Three short columns hold the top deck of an ultralight racing quadcopter above its main plate. They also carry push-on mounts for the camera and antennas.

- Distance between the plates: 17 mm.
- Below is a 1.5 mm plate, above a 2 mm pack of two sheets. Each is held by an M2x5 screw on the column's axis.
- The mounts have slit sleeves with bores of 3.46 and 3.48 mm, made to spring on to a 3.5 mm round. They are pushed on by hand from the upper end, and come off for repairs.
- The screws are undone often, and the aircraft sometimes lands upside down on its deck.
- Used outdoors. Every gram counts.
- 900 a year.

The mounts need a smooth 3.5 mm round, which bright drawn bar already has. So the column is a sawn length of 6061-T6, faced, drilled and tapped from each end in a collet, with nothing turned on the outside but the end chamfers. Anodising protects it outdoors. In aluminium it weighs about 0.35 g; steel would add some 2 g over the three.

The threads are 4.5 mm deep in 6 mm drillings. An M2x5 screw enters 3.5 mm from below and 3.0 mm from above, so neither bottoms. The middle 5 mm stays solid, and the wall round the threads is 0.75 mm.

Both outer edges have a 0.3 mm chamfer, which guides the tight sleeves on. The two ends are alike, so the column can't be fitted the wrong way up.

CAD program (CadQuery, mm):

```python
"""Standoff."""

import cadquery as cq

M2 = 2
M2_PITCH = 0.4
STANDOFF_D, STANDOFF_L, STANDOFF_THREAD, STANDOFF_DRILLED, LEAD_IN = 3.5, 17, 4.5, 6, 0.3

standoff = (
    cq.Workplane("XY")
    .circle(STANDOFF_D / 2)
    .extrude(STANDOFF_L)
    .faces("<Z or >Z")
    .edges()
    .chamfer(LEAD_IN)
)
for end in (">Z", "<Z"):
    standoff = (
        standoff.faces(end)
        .workplane()
        .cboreHole(M2 - M2_PITCH, M2, STANDOFF_THREAD, STANDOFF_DRILLED)
    )

result = standoff
```
